Design the holder that keeps a 500 mL conical flask on an orbital shaker, yet lets staff pull the flask out with one hand.

- Flask: 105 mm across at the base, with a heel radius of 14 mm. Its wall leans inward at 16° and is 93 mm across at 37 mm above the bottom. Full, it weighs 0.7 kg.
- Seat: a flat platform. A disc 60 mm across and 3.4 mm thick lies over the holder's middle, and the flask stands on it. One 10-24 screw goes through both.
- Three tension springs of 0.7 mm wire, 8 N each, hook into the holder and draw it round the flask.
- Load: 0.7 kg x 22.3 m/s² = 16 N sideways at 400 rpm, from every direction in turn.
- Removal: straight up, with 60 N at most.
- Room: 63 mm from the centre, since the next flask may stand 126 mm away.
- Humid air, ethanol, 120 °C. 3,000 a year.

The flask itself suggests the grip: its wall narrows upward, so anything that presses on it from the side also holds it down. Three fingers at 120° do that from every direction.

They touch the glass about 36 mm above its bottom, at a rounded bend that stands some 0.2 mm inside the wall's line. To let the 105 mm base pass, each must spring out by 6.1 mm. Over 41 mm of height, 0.46 mm strip then sees 3Etd/2L² = about 480 MPa, which hard 301 bears and soft stainless wouldn't. Strip twice as thick would see twice the stress.

Above the bend the tips flare outward by 30° and end just outside the base's diameter, so a flask finds its own way in. Two 2.5 mm holes in each tip take the springs' hooks.

The blank is laser cut, with 26 mm wide fingers round a 40 mm centre, then formed on a multi-slide. Polishing rounds the edges for hands and glass. The pull-out force is to be tested.

The model, in build123d:

```python
"""Large clamp."""

from math import cos, radians, sin, tan
from build123d import *

T26 = 0.46
T10 = 3.42
CLAMP_HOLE = 5.1
FLASK_TAPER, FINGERS, FINGER_GRIP, HEEL_ROOM, FINGER_FLARE, FLARE_L = 16, (0, 120, 240), 0.3, 3, 30, 14
EYE_D = 2.5
EYE_UP = 6
EYE_IN = 3
LARGE = dict(r=52.5, heel=14, neck=17, h=175, finger=41, wide=26)  # 500 mL conical flask, ISO 1773
FLASK_UP = T26 + T10
UP = (0, 0, 1)
RIGHT = (1, 0, 0)
ABOVE, BELOW = (Align.CENTER, Align.CENTER, Align.MIN), (Align.CENTER, Align.CENTER, Align.MAX)
CUT = Mode.SUBTRACT
SIDES = (-1, 1)


def at(x, y, z, out=UP):
    """A place whose own z points along out; on an upright face its own y points up."""
    return Location(Plane((x, y, z), x_dir=RIGHT if out[2] else (-out[1], out[0], 0), z_dir=out))


def polar(r, angle, about=(0, 0)):
    return about[0] + r * cos(radians(angle)), about[1] + r * sin(radians(angle))


def drill(d, places, depth=15):
    with Locations(*places):
        Cylinder(d / 2, depth, align=BELOW, mode=CUT)


def outline(*corners):
    """A polygon; a corner's third number rounds it."""
    with BuildSketch() as shape:
        with BuildLine():
            Polyline([c[:2] for c in corners], close=True)
        make_face()
        for x, y, r in (c for c in corners if len(c) == 3):
            fillet(shape.vertices().sort_by_distance((x, y, 0))[0], r)
    return shape.sketch


def bent(t, *corners):
    """The section of a bent sheet that lies left of a line of corners; a third number is an inside radius other than t."""
    points = [Vector(c[:2]) for c in corners]
    normals = [Vector(UP).cross(b - a).normalized() for a, b in zip(points, points[1:])]
    near, far = [], []
    for corner, p, a, b in zip(corners, points, normals[:1] + normals, normals + normals[-1:]):
        q, turn, r = p + (a + b) * t / (1 + a.dot(b)), a.cross(b).Z, (*corner, t)[2]
        size = 3 if abs(turn) > 1e-6 else 2
        near.append((p.X, p.Y, r + t * (turn > 0))[:size])
        far.append((q.X, q.Y, r + t * (turn < 0))[:size])
    return outline(*near, *reversed(far))


def prism(plane, shape, start, end, mode=Mode.ADD, taper=0):
    """Extrudes a shape between two heights over a plane."""
    with BuildSketch(plane.offset(start)) as sketch:
        add(shape)
    extrude(sketch.sketch, end - start, dir=plane.z_dir, mode=mode, taper=taper)


def flask_radius(size, z):
    """The radius of a flask's cone, z above its bottom."""
    return size["r"] + size["heel"] * (tan(radians(45 + FLASK_TAPER / 2)) - 1) - z * tan(radians(FLASK_TAPER))


def finger_radius(size, z):
    return flask_radius(size, z - FLASK_UP) + T26 - FINGER_GRIP


def finger_eye(size, side):
    """Where a spring hooks into a finger's flared tip."""
    return Pos(finger_radius(size, size["finger"]), 0, size["finger"]) * Rot(Y=FINGER_FLARE) * at(0, side * (size["wide"] / 2 - EYE_IN), EYE_UP, RIGHT)


size = LARGE

waist = (finger_radius(size, size["finger"]), size["finger"])
finger = bent(T26, (0, 0), (finger_radius(size, 0) + HEEL_ROOM, 0, size["heel"]), (*waist, 3), polar(FLARE_L, 90 - FINGER_FLARE, waist))
with BuildPart() as spring:
    Cylinder(20, T26, align=ABOVE)
    for angle in FINGERS:
        prism(Plane.XZ.rotated((0, 0, angle)), finger, -size["wide"] / 2, size["wide"] / 2)
    tips = spring.edges().filter_by(lambda e: abs(e.length - T26) < 0.01 and e.center().Z > size["finger"] + 5)
    fillet(tips, 4)
    drill(EYE_D, [Rot(Z=angle) * finger_eye(size, s) for angle in FINGERS for s in SIDES], 1)
    drill(CLAMP_HOLE, [Pos(Z=T26)])

result = spring.part
```
